A spring cylinder carries much of a robot arm's weight. Its piston takes the force of two nested coil springs below it and passes it to a rod that pulls downward. Heights are from the face on which the outer spring bears.

- Barrel: bore 200, greased; air must pass the piston; stroke 332
- Outer spring: 192 outside, 158 inside; it swells to 194.5 and must not rub on the barrel
- Inner spring: 150 outside, 123 inside, its end 5 lower
- Rod: 30 mm up to a shoulder at −30, then M20 up to 16; lock nut 30 across flats, 24 high
- The barrel's head comes down to 21 above the face
- For fitting, two M12 screws push on the top, 170 apart
- 13.3 kN at full stroke
- One per robot, 800 robots a year

Everything here is round and coaxial, so the piston is turned in one piece. Continuously cast ductile iron bar is sound throughout and slides well on a greased steel barrel.

The disc is 198.8 across, 0.6 mm clear of the bore on each side, so air gets past. It is 16 thick, which leaves 5 mm under the head. Each spring has its own step. One of 156 centres the outer spring and keeps it off the barrel as it swells; one of 120 centres the inner.

The nut can't stand on top, as it is 24 high. It sits in a 46 mm well, with its seat at −12, and ends 4 mm below the disc's top. That leaves 18 mm of iron between nut and rod shoulder. The shear round the nut is 13,300 / (π × 30 × 18) = 8 MPa. The fitting screws land on the disc right over the outer spring, so they hardly bend it.

The model, in CadQuery:

```python
"""Balancer piston, upright on z. The face on which the outer spring bears, the brief's zero, is at z = 828."""

import cadquery as cq

LEAD_IN = 0.8

BARREL = 210
BARREL_WALL = 5
PISTON_HEIGHT = 828
PISTON_THICKNESS = 16
PISTON_HUB, PISTON_NUT_SEAT, PISTON_WELL = PISTON_HEIGHT - 30, PISTON_HEIGHT - 12, 46
SPRING_PILOT, SPRING_STEP = 156, 5  # this step centres the outer spring clear of the barrel, and seats the inner one
SPRING_GUIDE = 120
PISTON, PISTON_TOP = BARREL - 2 * BARREL_WALL - 1.2, PISTON_HEIGHT + PISTON_THICKNESS  # it runs in grease, and air passes round it

result = (
    cq.Workplane("XY", origin=(0, 0, PISTON_HEIGHT))
    .circle(PISTON / 2).extrude(PISTON_THICKNESS)
    .edges("%CIRCLE").chamfer(1.5)
    .faces("<Z").workplane()
    .circle(SPRING_PILOT / 2).extrude(SPRING_STEP)
    .faces("<Z").edges().chamfer(LEAD_IN)
    .faces("<Z").workplane()
    .circle(SPRING_GUIDE / 2).extrude(16 - SPRING_STEP)
    .faces("<Z").edges().chamfer(1.5)
    .faces("<Z").workplane()
    .circle(72 / 2).extrude(PISTON_HEIGHT - 16 - PISTON_HUB)
    .faces("<Z").edges().chamfer(1.5)
    .faces(">Z").workplane()
    .cboreHole(20.1, PISTON_WELL, PISTON_TOP - PISTON_NUT_SEAT)
    .faces(">Z").edges(cq.selectors.RadiusNthSelector(0)).chamfer(LEAD_IN)
)
```
